- Job: lower side member of a wheeled machine cabinet. It ties two corner posts and carries a side panel and one edge of the floor.
- The posts' faces stand 710 mm apart and are 30 mm wide. Datum: the rail's middle, its outer face and its underside.
- Foot plates bolt on from below with M5 at ±325 mm, 15 mm in from the outer face.
- The floor's flange bolts to the inner face with M5 at the middle, 15 mm up.
- The side panel stands on top and bolts down with M5 at ±150 mm, 15 mm in from the outer face.
- Panels are fitted last, and their holes scatter by a millimetre or so.
- Load: 100 N at the middle at most.
- Dry indoor hall; the outer face is visible.
- 200 a year.

Three faces need M5 fixings, and the panel's holes may be a millimetre out. A slot along every face gives that adjustment without drilling, so I take standard 30 x 30 mm slotted profile in 6063-T6. It is sawn to 710 mm and anodised.

Each slot is 8.2 mm wide at the mouth and 16.5 mm behind 2.1 mm lips, which takes sprung nuts put in from the front. The slots run along the middle of each face, 15 mm from the edges, where all the bolts are.

Strength is no issue. Counting only the lips at top and bottom, I is about 17,800 mm⁴. 100 N at the middle gives 17,750 N·mm, so 15 MPa and about 0.6 mm of sag.

The ends stay plain: the foot plates below join the rail to the posts, so no end holes are needed.

The part in CadQuery (millimetres):

```python
"""Side rail, drawn along z. The origin is at its middle, in the centre of the section: 15 mm in from the outer face and 15 mm above the underside."""

import cadquery as cq

DEPTH = 850
PROFILE = 30  # 30 series, slot 8
SLOT, SLOT_LIP, SLOT_ROOM, SLOT_DEEP, CORE_HOLE = 8.2, 2.1, 16.5, 9, 6.8
CORNER_R = 40
POST_Y = DEPTH / 2 - CORNER_R
SIDE_RAIL = 2 * (POST_Y - PROFILE)

half = PROFILE / 2
flank = [(SLOT / 2, half), (SLOT / 2, half - SLOT_LIP), (SLOT_ROOM / 2, half - SLOT_LIP), (SLOT_ROOM / 2, half - 4.8), (4, half - SLOT_DEEP)]

length = SIDE_RAIL

slot = (
    cq.Workplane("XY")
    .polyline(flank[::-1] + [(-x, y) for x, y in flank])
    .close()
    .extrude(length / 2, both=True)
)

rail = (
    cq.Workplane("XY")
    .box(PROFILE, PROFILE, length)
    .edges("|Z")
    .fillet(1.5)
    .faces(">Z")
    .workplane(origin=(0, 0, 0))
    .hole(CORE_HOLE)
)
for angle in (0, 90, 180, 270):
    rail = rail.cut(slot.rotate((0, 0, 0), (0, 0, 1), angle))

result = rail
```
